Each arm of a small robot pivots in the body's side wall and must stay where a hand puts it. Your part sits inside the wall, keeps the arm on and presses a rubber friction ring.

Datum: the end face of the arm's 12 mm stem. Inward from it stands a key, 7.3 mm round with flats 5.5 mm apart, 5.5 mm long. A 2.6 mm tapping screw comes through on the axis and reaches 14 mm inward. The wall's inner face lies 2.4 mm outward; the ring, 12 mm bore and 3 mm cord, goes between. Outside, a 15.4 mm shoulder on the arm bears on the wall.

Two ribs pass 10.2 mm from the axis, down to 2.6 mm inward. Beyond, 20 mm is free.

Friction torque is 0.25 N m. A 30 N sideways push acts 115 mm from the axis. 20,000 a year.

The ring should be squeezed by the same amount in every robot. So the disc seats on the stem's end face: the 3 mm cord goes into a 2.4 mm gap, a fifth less, however hard the screw is driven.

The disc is 19 mm across and 3 mm thick. It covers the ring's 18 mm and passes the ribs with 0.7 mm to spare. A flatted socket, 7.5 by 5.7 mm, makes it turn with the arm, so friction can't unwind the screw.

Behind the socket a slim neck brings the length to 15 mm and gives the screw 8.4 mm of hold; its point takes 2.1 mm of that, which leaves 6.3 mm of full thread. The sideways push tilts the stem with 3.5 N m, or about 230 N at the ring; prying on the stem's rim raises that to some 510 N in the screw. Over 51 mm² of full thread this is 10 MPa of shear, which moulded acetal holds well.

CAD program (build123d, mm):

```python
"""Shoulder retainer. About the shoulder's axis, z outward from the stem's seat."""

import math
from build123d import *

Z = Vector(0, 0, 1)
PIN_DRAFT = 0.75
RIB_DRAFT = 0.6
PILOT = 2.05
PILOT_DEPTH = 15
BOSS = 5.4
STEM_SEAT = 75.2
KEY_D = 7.4
KEY_FLATS = 5.6
KEY_END = 69.7
RETAINER = (19, 3, 15)


def tan(degrees):
    return math.tan(math.radians(degrees))


def peg(start, way, length, d, draft=RIB_DRAFT):
    """A round post or cored hole, d across at its start, that widens along way by its draft."""
    plane = Plane(origin=start, z_dir=way)
    return Solid.make_cone(d / 2, d / 2 + length * tan(draft), length, plane) if draft else Solid.make_cylinder(d / 2, length, plane)


def pilot(mouth, way, depth=PILOT_DEPTH, d=PILOT):
    """The cored hole for a tapping screw: it narrows by its draft, and is d across where the thread grips."""
    return peg(mouth, way, depth, d + 0.1, -PIN_DRAFT)


def flatted(plane, d, flats, length, draft=0):
    """A shaft end or its socket, with two flats."""
    with BuildPart() as key:
        with BuildSketch(plane):
            Circle(d / 2)
            Rectangle(2 * d, flats, mode=Mode.INTERSECT)
        extrude(amount=length, taper=-draft)
    return key.part


key = STEM_SEAT - KEY_END
with BuildPart() as retainer:
    with BuildSketch():
        Circle(RETAINER[0] / 2)
    extrude(amount=-RETAINER[1])
    add([peg((0, 0, -key - 1.8), Z, key, KEY_D + 3.2), peg((0, 0, -RETAINER[2]), Z, RETAINER[2] - key, BOSS + 0.4)])
    add([flatted(Plane.XY.offset(-key - 0.1), KEY_D + 0.1, KEY_FLATS + 0.1, key + 1), pilot((0, 0, -key), -Z, RETAINER[2] - key)], mode=Mode.SUBTRACT)

result = retainer.part
```
